A bolt cutter is carried with its handles held nearly shut by a latch that stays on one grip.

- Both grip ends are 12.8 mm thick. One has a 1.6 mm cross hole right through, countersunk to 2.2 mm at both faces, in which the latch turns.
- The other has an open slot, 2.2 mm wide at its root. Latched, the slot's root holds the latch's bar about 38 mm from the hole's axis.
- The handles' spring pulls on the latch with 3.3 N. Squeezing the handles further frees it, so it never carries the hand's force.
- Unlatched, it should stay where the thumb leaves it.
- It may not stand out beyond the grips' main thickness of 16.4 mm.
- Fitted last, without tools or loose parts; rain and mud.
- 100,000 a year.

With only 3.3 N to hold, a bent wire is enough. I use 1.4 mm stainless spring steel 301: it needs no coating, enters both the hole and the slot, and can be sprung open for fitting.

The loop is a square-ended U. Its two ends turn inward and reach 3.8 mm into the cross hole from either side, so it is its own hinge pin. The legs are 12.8 mm apart inside, touching the grip's faces. Formed slightly closer than they sit, they pinch the grip, and friction keeps the loop where it is left. Over the wire it measures 15.6 mm, inside the grip's thickness.

Each leg runs 7, 23.3 and 9.3 mm from corner to corner, cranked to 22° and then 46°, which puts the crossbar 38.3 mm from the hinge. Every bend has the same 1.4 mm radius, so one tool on the wire former makes them all.

The model, in CadQuery:

```python
"""Latch loop."""

import math

import cadquery as cq

END_H = 6.4
LOOP_WIRE = 1.4
LOOP_R = 1.4
LOOP_PIN = 4.5
LOOP_LEG = [(7, 0), (23.3, -22), (9.3, -46)]


def loop_corners():
    """The wire's path, from one turned-in end to the other."""
    z = END_H + LOOP_WIRE / 2
    leg = [cq.Vector(0, 0, z - LOOP_PIN), cq.Vector(0, 0, z)]
    for length, angle in LOOP_LEG:
        a = math.radians(angle)
        leg.append(leg[-1] + cq.Vector(length * math.cos(a), length * math.sin(a), 0))
    return leg + [cq.Vector(p.x, p.y, -p.z) for p in reversed(leg)]


corners = loop_corners()
path = cq.Wire.makePolygon(corners).fillet(LOOP_R)

result = (
    cq.Workplane("XY", origin=corners[0].toTuple())
    .circle(LOOP_WIRE / 2)
    .sweep(path)
)
```
